- What it does: sits on top of an air piston, keeps a ring magnet in place and carries the rubber ring that cushions the upper end of the stroke.
- Datum: the piston's flat top face.
- Below: the magnet, 78 mm outside and 60 mm inside, lies loose in a step of the piston, just under the datum. An O-ring round the stud is squeezed between the stud and a seat in the piston; this part's underside closes that seat, which is within 24 mm diameter.
- Above: the piston rod's shoulder, about 48 mm across, clamps the part onto the piston. The rod's 19.96 mm shank passes through.
- The rubber ring is 70 mm outside, 50.6 mm inside and 4 mm thick, and is bonded on.
- Clamping force is about 22 kN; the end stop brings up to 5 kN.
- It moves in an 80 mm bore without touching it. Height available: 8 mm.
- Switches outside the cylinder must sense the magnet.
- 1,500 a year.

A steel disc beside the magnet would draw its field away from the switches, so this one is 6061-T6, turned from bar.

It is 79.4 mm across: wide enough to cover the 78 mm magnet, and 0.3 mm clear of the bore all round. The underside is one flat face with no chamfer at the hole, because it closes the O-ring's seat: air from below pushes the ring up against it, and a chamfer would give the rubber a gap to creep into.

The top has a recess 70.5 mm wide and 2 mm deep. It centres the rubber ring for bonding and leaves 2 mm of rubber proud. The rod's shoulder bears on the same floor, inside the rubber ring, so one cut makes both seats.

Total height is 6 mm, with 4 mm under the shoulder. The clamped middle is in plain compression, and at the end stop the rubber reaches only 5 mm beyond the magnet's inner edge, so that is enough. The 20 mm hole fits the shank closely and centres the disc; its upper edge is chamfered.

The part in CadQuery (millimetres):

```python
"""Magnet spacer."""

import cadquery as cq

EDGE = 0.5
PAD_SEAT_D = 70.5
PAD_SEAT_H = 2
PISTON_D = 79.4
SPACER_H = 6
STUD_D = 20

spacer = (
    cq.Workplane("XY")
    .circle(PISTON_D / 2)
    .extrude(SPACER_H)
    .faces(">Z")
    .workplane()
    .cboreHole(STUD_D, PAD_SEAT_D, PAD_SEAT_H)
    .faces(">Z")
    .edges()
    .chamfer(EDGE)
)

# The upper rim of the stud hole
spacer = (
    spacer.edges("%CIRCLE")
    .edges(cq.selectors.RadiusNthSelector(0))
    .edges(">Z")
    .chamfer(EDGE)
)

result = spacer
```
